In a spring cylinder on a robot, a rod pulls a piston toward the front cap and squeezes the springs. The guide sits in that cap and steers the rod.

Datum: the cap's outer face.
- Cap: 60 mm bore, 30 mm deep, and four M6 threads, 15 mm deep, on a 74 mm circle in the outer face.
- Rod: 39.96 mm, ground and chromed, 206 mm of stroke.
- It runs in two wrapped bushes, 40 × 44 × 40 mm long, which close up if their housing is squeezed.
- Inside, the piston's hub comes to within 260 mm; outside, the rod's eye to within 75 mm.
- The piston, 298 mm across, must never touch the 306 mm barrel, even 550 mm inside.
- The springs press with up to 44 kN, perhaps 5 mm off the rod's axis.

The guide must be replaceable from outside. Yearly need: 1,500.

An off-centre spring tilts the rod with 44 kN × 5 mm = 220 N m, and the guide has to take that as a couple. The further apart the bushes, the smaller the forces. The guide is therefore 212 mm long, with a bush in each end, 172 mm between their middles: 220 / 0.172 = 1.3 kN each, or 0.8 MPa on the bush. Between them the bore opens to 42 mm and clears the rod.

The seat in the cap is 59.96 mm, a sliding fit. A press fit would squeeze the front bush, which lies inside it. An 88 mm flange, 12 mm thick, takes the four M6 screws outside, so the guide draws out toward the eye, once that is off the rod. Behind the seat the body drops to 58 mm and passes the bore easily.

Taking the eye off is dangerous without a stop: even with the piston furthest inside, the springs press with some 22 kN. There, before the eye's pin is drawn, a split sleeve between cap and eye must take that load. The eye is then unscrewed against the sleeve; after some 3 mm the piston rests on the rear cap, and the eye is free.

It is turned from hollow S355 bar, which saves most of the boring; the flange is drilled in a jig.

CAD program (OpenSCAD, mm):

```openscad
// Rod guide.

$fn = 96;

CLEARANCE = 6.6;  // M6
LEAD_IN = 0.5;
EASY = -0.04;
BUSH_WALL = 2;

CAP = 15;
CAP_SPIGOT = 5;
GUIDE_BORE = 60;
ROD_D = 40;
SPRING_STEP = 5;  // steps on piston and cap centre both springs
FRONT_CAP = CAP + CAP_SPIGOT + 2 * SPRING_STEP;
GUIDE_RIM = 12;  // the guide slides into the cap, so that nothing but its seat closes a bush
GUIDE_BUSH = ROD_D + 2 * BUSH_WALL;
RIM_D = 88;
LENGTH = 200;
BUSHES = [28, 160];  // its two bushes keep the piston off the barrel
SCREW_R = 37;
eps = 0.5;

// The turned body along z, with a lead-in on each edge.
module body() {
    rim = RIM_D / 2;
    fit = (GUIDE_BORE + EASY) / 2;
    neck = (GUIDE_BORE - 2) / 2;
    bush = GUIDE_BUSH / 2;
    bore = (ROD_D + 2) / 2;

    rotate_extrude()
        polygon([
            // outside, upwards
            [rim - LEAD_IN, -GUIDE_RIM],
            [rim, -GUIDE_RIM + LEAD_IN],
            [rim, -LEAD_IN],
            [rim - LEAD_IN, 0],
            [fit, 0],
            [fit, FRONT_CAP - LEAD_IN],
            [fit - LEAD_IN, FRONT_CAP],
            [neck, FRONT_CAP],
            [neck, LENGTH - LEAD_IN],
            [neck - LEAD_IN, LENGTH],
            // inside, downwards
            [bush + LEAD_IN, LENGTH],
            [bush, LENGTH - LEAD_IN],
            [bush, BUSHES[1]],
            [bore + LEAD_IN, BUSHES[1]],
            [bore, BUSHES[1] - LEAD_IN],
            [bore, BUSHES[0] + LEAD_IN],
            [bore + LEAD_IN, BUSHES[0]],
            [bush, BUSHES[0]],
            [bush, -GUIDE_RIM + LEAD_IN],
            [bush + LEAD_IN, -GUIDE_RIM]
        ]);
}

module rod_guide_screws() {
    for (angle = [45 : 90 : 315])
        rotate([0, 0, angle])
            translate([SCREW_R, 0, -GUIDE_RIM - eps])
                cylinder(d = CLEARANCE, h = GUIDE_RIM + 2 * eps);
}

difference() {
    body();
    rod_guide_screws();
}
```
